We need the part that bolts a servo motor to its machine and carries the front bearing, shaft seal and brake. Datum: flange face on the shaft axis; stations run rearward, angles anticlockwise from the right, seen from the rear.

- Machine: spigot 110 x 3.5 forward; four 9 mm holes at radius 65, 45° and every 90°.
- Shaft: 25 mm shoulder at station 0; a wide hub may sit against it.
- Lip seal 42 x 7, from station 5.
- Bearing 52 x 15, from station 15: 607 N radially, 350 N forward, 150 N rearward.
- Brake at station 34: flange 96 across, centring recess 62 x 2.5, four M4 at radius 44, 45° and every 90°.
- Case at station 10: 115 square, bore 100; M4 threads at radius 59, 60° and every 90°; 4 mm dowel at radius 58, 300°, standing out 5.

Torque 39 Nm; 117 °C; IP65. Yearly need: 400.

Bearing, brake and case must share one axis, so their seats are turned in one chucking from 6061-T6 bar. The flange is milled square afterwards.

The bearing seat is 51.99. Forward thrust goes into a shoulder bored 45, which backs the outer ring by 3.5 mm all round. A circlip groove behind the ring takes the rearward push.

The pilot is 99.97 across and 9 long, with a groove 1.5 deep for a 2 mm O-ring. The brake centres on a boss 2 high.

The four case screws go in from the front. Their 7.5 mm counterbores start at radius 55.25, just outside the spigot, and sink the heads below the mounting face. Inside the spigot the face lies 1 mm back, so a hub against the shaft's shoulder runs clear.

Four curved hollows, 22 deep, take out about 135 g and leave ribs for the brake screws.

The part in build123d (millimetres):

```python
"""Front shield."""

from math import cos, radians, sin
from build123d import *

FRAME = 115
PLATE_T = 10
LEAD_IN, BREAK = 1, 0.5
PITCH = {3: 0.5, 4: 0.7, 5: 0.8, 6: 1, 10: 0.75, 16: 1.5}
CLEAR = {3: 3.4, 4: 4.5, 5: 5.5}
PILOT_PLAY = 0.03  # off the pilot
CORD_GROOVE_W = 2.65
CORD_GROOVE_DEPTH = 1.5
CORD_LAND = 3
SPIGOT_D, SPIGOT_H, SPIGOT_INSIDE_D, SPIGOT_SLOPE = 110, 3.5, 100, 1.5
FACE_RELIEF = 1  # inside the spigot the face lies behind the shaft's shoulder, so that a wide hub runs clear
MOUNT_CIRCLE, MOUNT_D, FLANGE_CHAMFER = 130, 9, 10
TIE_R, TIE_ANGLE, TIE_BORE_D = 59, 60, 7.5  # the four screws that hold the shield
TIE_BORE_DEPTH = 5
DOWEL_R = 58
DOWEL_ANGLE = 300
DOWEL_HOLE_DEPTH = 5.5
DOWEL_SLIP_D = 4.03
FRONT_BORE = 100
SEAL_D, SEAL_Z, SEAL_W = 42, 5, 7
LAND_D, LAND_W, SHOULDER_D = 37, 2, 45
FRONT_BEARING = (25, 52, 15)
FRONT_BEARING_Z = 15
FRONT_SEAT_D = 51.99
BORE_CLIP_GROOVE_D, BORE_CLIP_GROOVE_W, BORE_CLIP_T = 55, 2.15, 2  # DIN 472 52 x 2
CLIP_PLAY = 0.03  # between a circlip and the flank that bears it
BORE_CLIP_FLANK = FRONT_BEARING_Z + FRONT_BEARING[2] + BORE_CLIP_T + CLIP_PLAY
FRONT_PILOT_L, FRONT_HUB_D = 9, 96
BRAKE_Z, BRAKE_BOSS_D, BRAKE_BOSS_H, BRAKE_SCREW_R, BRAKE_THREAD_L = 34, 62, 2, 44, 9.5
HOLLOW_R, HOLLOW_W, HOLLOW_ARC, HOLLOW_DEPTH = 39, 12, 56, 22  # pockets between the four ribs
UP = (Align.CENTER, Align.CENTER, Align.MIN)
DOWN = (Align.CENTER, Align.CENTER, Align.MAX)
CUT = Mode.SUBTRACT


def polar(r, angle):
    return r * cos(radians(angle)), r * sin(radians(angle))


def disc(d, z0, z1, mode=Mode.ADD):
    """A round boss, or with CUT a bore, between two heights."""
    with Locations((0, 0, min(z0, z1))):
        Cylinder(d / 2, abs(z1 - z0), align=UP, mode=mode)


def groove(d_outside, d_inside, z0, z1):
    """A turned groove."""
    section = Plane.XZ * Pos((d_outside + d_inside) / 4, (z0 + z1) / 2) * Face.make_rect((d_outside - d_inside) / 2, abs(z1 - z0))
    revolve(section, Axis.Z, mode=CUT)


def rims(builder, *places):
    """The round edges about z with these (diameter, height)."""
    return [edge for edge in builder.edges().filter_by(GeomType.CIRCLE) for d, z in places
            if abs(2 * edge.radius - d) < 1e-3 and (edge.arc_center - Vector(0, 0, z)).length < 1e-3]


def drill_depth(d, thread_l):
    return thread_l + 2 * PITCH[d]


def tapped(d, thread_l):
    """A blind tapped hole down from each current location."""
    Cylinder(d / 2, thread_l, align=DOWN, mode=CUT)
    Cylinder((d - PITCH[d]) / 2, drill_depth(d, thread_l), align=DOWN, mode=CUT)


def square_section(corner):
    with BuildSketch() as section:
        Rectangle(FRAME, FRAME)
        chamfer(section.vertices(), corner)
    return section.sketch


pilot_d, pilot_end = FRONT_BORE - PILOT_PLAY, PLATE_T + FRONT_PILOT_L
boss_d, boss_end = BRAKE_BOSS_D - PILOT_PLAY, BRAKE_Z + BRAKE_BOSS_H
seal_end = SEAL_Z + SEAL_W
with BuildPart() as shield:
    extrude(square_section(FLANGE_CHAMFER), PLATE_T)
    with PolarLocations(MOUNT_CIRCLE / 2, 4, 45):
        disc(MOUNT_D, 0, PLATE_T, CUT)
    chamfer(shield.edges().group_by(Axis.Z)[0], BREAK)
    disc(SPIGOT_D, -SPIGOT_H, 0)
    with BuildSketch(Plane.XZ):
        Polygon((0, -SPIGOT_H), (SPIGOT_INSIDE_D / 2 + SPIGOT_SLOPE, -SPIGOT_H), (SPIGOT_INSIDE_D / 2, FACE_RELIEF), (0, FACE_RELIEF), align=None)
    revolve(axis=Axis.Z, mode=CUT)
    disc(pilot_d, PLATE_T, pilot_end)
    disc(FRONT_HUB_D, pilot_end, BRAKE_Z)
    disc(boss_d, BRAKE_Z, boss_end)
    groove(FRONT_BORE, FRONT_BORE - 2 * CORD_GROOVE_DEPTH, PLATE_T + CORD_LAND, PLATE_T + CORD_LAND + CORD_GROOVE_W)
    disc(SEAL_D, 0, seal_end, CUT)
    disc(LAND_D, seal_end, seal_end + LAND_W, CUT)
    disc(SHOULDER_D, seal_end + LAND_W, FRONT_BEARING_Z, CUT)
    disc(FRONT_SEAT_D, FRONT_BEARING_Z, boss_end, CUT)
    disc(BORE_CLIP_GROOVE_D, BORE_CLIP_FLANK - BORE_CLIP_GROOVE_W, BORE_CLIP_FLANK, CUT)
    chamfer(rims(shield, (SPIGOT_D, -SPIGOT_H), (FRONT_SEAT_D, boss_end)), LEAD_IN)
    chamfer(rims(shield, (SEAL_D, FACE_RELIEF), (pilot_d, pilot_end), (FRONT_HUB_D, BRAKE_Z), (boss_d, boss_end)), BREAK)
    with BuildSketch(Plane.XY.offset(BRAKE_Z)):
        with PolarLocations(0, 4):
            SlotArc(Edge.make_circle(HOLLOW_R, start_angle=-HOLLOW_ARC / 2, end_angle=HOLLOW_ARC / 2), HOLLOW_W)
    extrude(amount=-HOLLOW_DEPTH, mode=CUT)
    with Locations((0, 0, BRAKE_Z)):
        with PolarLocations(BRAKE_SCREW_R, 4, 45):
            tapped(4, BRAKE_THREAD_L)
    with PolarLocations(TIE_R, 4, TIE_ANGLE):
        disc(TIE_BORE_D, 0, TIE_BORE_DEPTH, CUT)
        disc(CLEAR[4], 0, PLATE_T, CUT)
    with Locations(polar(DOWEL_R, DOWEL_ANGLE)):
        disc(DOWEL_SLIP_D, PLATE_T - DOWEL_HOLE_DEPTH, PLATE_T, CUT)

result = shield.part
```
